- Front cover of a truck's tower: holds the touch display and a button console, and comes off for wiring.
- Datum: top of the tower's foot plate z = 0; the column's front edge y = 0, y forward.
- Column: 320 wide outside, M5 threads in its sides 12 behind the edge, at z = 38, 198, 358. A 318 wide flange on top, its front corners rounded to 14, reaches y = 87.
- Head's underside: z = 403.
- Display: 190 x 136 body, centred at z = 196, M4 screws 212 x 140 apart.
- Steel console, 284 wide, on the front from z = -24 to 64. Contact blocks of its five buttons reach inward over x ±135, z 7 to 44.
- Deck: top at z = -6, falling 20° forward from y = 13. The foot plate is 336 wide, and its front edge is at y = 0.
- People press and lean on it.
- 200 a year.

It has to slide over column and flange from the front, so it is a U: 320 mm inside, from 2 mm DC01, laser-cut and bent. DC01 takes the soft 14 mm corner radii, and the steel console welds straight on.

The front stands 93 mm ahead of the column, which clears the flange. The sides run 24 mm back over the column, and three M5 screws each side pass through that overlap. There is no play there, so the sides spring open by the thickness of the paint.

It ends 1 mm under the head. The lower edge follows its neighbours: 1 mm above the foot plate, then about 1.4 mm over the sloping deck, so the coat doesn't rub. Round the front corners it runs level, and the gap grows to about 7 mm.

The display's cut-out is 192 x 138, 1 mm free all round, with 5.4 mm holes for self-clinching M4 nuts. One slot, 276 x 58 mm, passes all the contact blocks and is hidden by the console.

CAD program (FreeCAD, mm):

```python
"""Display housing, in the truck's own axes: the brief's z = 0 is z = 1372 here, its y = 0 is y = 233, and y runs backward."""

import math
import FreeCAD as App
import Part
from FreeCAD import Vector

SIDES = (-1, 1)
CLEAR = {3: 3.4, 4: 4.5, 5: 5.5, 6: 6.6, 8: 9, 10: 11, 12: 13.5}  # ISO 273 clearance holes
CLINCH = {4: 5.4, 5: 6.4}  # holes for self-clinching nuts
EDGE_BREAK = 0.3  # on their cut edges, where a hand meets them


def tan(a):
    return math.tan(math.radians(a))


def grid(xs, ys):
    return [(x, y) for x in xs for y in ys]


def both(x):
    return -x, x


DECK_SLOPE = 20
DECK_Y = 220
DECK_Z = 1364
DECK_T = 2
TOWER_HALF = 160
TOWER_Y = 140
HOUSING_T = 2
FOOT_T = 8
FOOT_TOP = DECK_Z + FOOT_T
HOUSING_SCREW_Y, HOUSING_SCREW_ZS = 245, (1410, 1570, 1730)
DISPLAY_Z, DISPLAY_SCREWS, DISPLAY_CUT = 1568, grid(both(106), both(70)), (192, 138)
CONSOLE_TOP = 1436
HEAD_Z = 1775


def bent(t, r, half, front, back, z):
    """Section of a sheet bent at inside radius r, open towards the back."""
    x, y = half - t - r, front + t + r  # centres of the bends
    outer, inner = r + t, r
    k = math.sqrt(0.5)

    def line(a, b):
        return Part.LineSegment(Vector(*a, z), Vector(*b, z)).toShape()

    def arc(a, b, c):
        return Part.Arc(Vector(*a, z), Vector(*b, z), Vector(*c, z)).toShape()

    return Part.Face(Part.Wire([
        line((-half, back), (-half, y)),
        arc((-half, y), (-x - outer * k, y - outer * k), (-x, front)),
        line((-x, front), (x, front)),
        arc((x, front), (x + outer * k, y - outer * k), (half, y)),
        line((half, y), (half, back)),
        line((half, back), (half - t, back)),
        line((half - t, back), (half - t, y)),
        arc((half - t, y), (x + inner * k, y - inner * k), (x, front + t)),
        line((x, front + t), (-x, front + t)),
        arc((-x, front + t), (-x - inner * k, y - inner * k), (-half + t, y)),
        line((-half + t, y), (-half + t, back)),
        line((-half + t, back), (-half, back)),
    ]))


def window(x0, x1, z0, z1, r):
    """Cutter for an opening in the front, with rounded corners."""
    box = Part.makeBox(x1 - x0, HOUSING_T, z1 - z0, Vector(x0, TOWER_Y, z0))
    return box.makeFillet(r, [e for e in box.Edges if abs(e.Length - HOUSING_T) < 0.01])


def slope_z(y):
    """Height of the deck's underside."""
    return DECK_Z - max(DECK_Y - y, 0) * tan(DECK_SLOPE)


half, back, gap = TOWER_HALF + HOUSING_T, HOUSING_SCREW_Y + 12, DECK_T + 1.5
housing = bent(HOUSING_T, 14, half, TOWER_Y, back, 1300).extrude(Vector(0, 0, HEAD_Z - 1 - 1300))

low, knee = slope_z(TOWER_Y + 16) + gap, FOOT_TOP + 1
profile = [(100, 1290), (300, 1290), (300, knee), (DECK_Y + 8, knee), (DECK_Y, DECK_Z + gap), (TOWER_Y + 16, low), (100, low)]
below = Part.Face(Part.makePolygon([Vector(-200, y, z) for y, z in profile + profile[:1]]))
housing = housing.cut(below.extrude(Vector(400, 0, 0))).removeSplitter()

width, height = DISPLAY_CUT
housing = housing.cut(window(-width / 2, width / 2, DISPLAY_Z - height / 2, DISPLAY_Z + height / 2, 3))
housing = housing.cut(window(-138, 138, 1368, CONSOLE_TOP - 10, 5))  # for the buttons' contact blocks

holes = [Part.makeCylinder(CLINCH[4] / 2, HOUSING_T, Vector(x, TOWER_Y, DISPLAY_Z + z), Vector(0, 1, 0)) for x, z in DISPLAY_SCREWS]
for s in SIDES:
    for z in HOUSING_SCREW_ZS:
        holes.append(Part.makeCylinder(CLEAR[5] / 2, HOUSING_T, Vector(s * half, HOUSING_SCREW_Y, z), Vector(-s, 0, 0)))
housing = housing.cut(holes).removeSplitter().Solids[0]

# Breaks the cut edges on both faces of the plate, as the deburring brush leaves them. Holes for screws stay square.
bend_line = HEAD_Z - 1 - low  # only the bends' tangent lines are this long
cut_edges = [
    e for e in housing.Edges
    if len(e.Vertexes) == 2
    and abs(e.Length - HOUSING_T) > 0.01
    and abs(e.Length - bend_line) > 0.01
]
housing = housing.makeChamfer(EDGE_BREAK, cut_edges)

result = housing
Part.show(result)
```
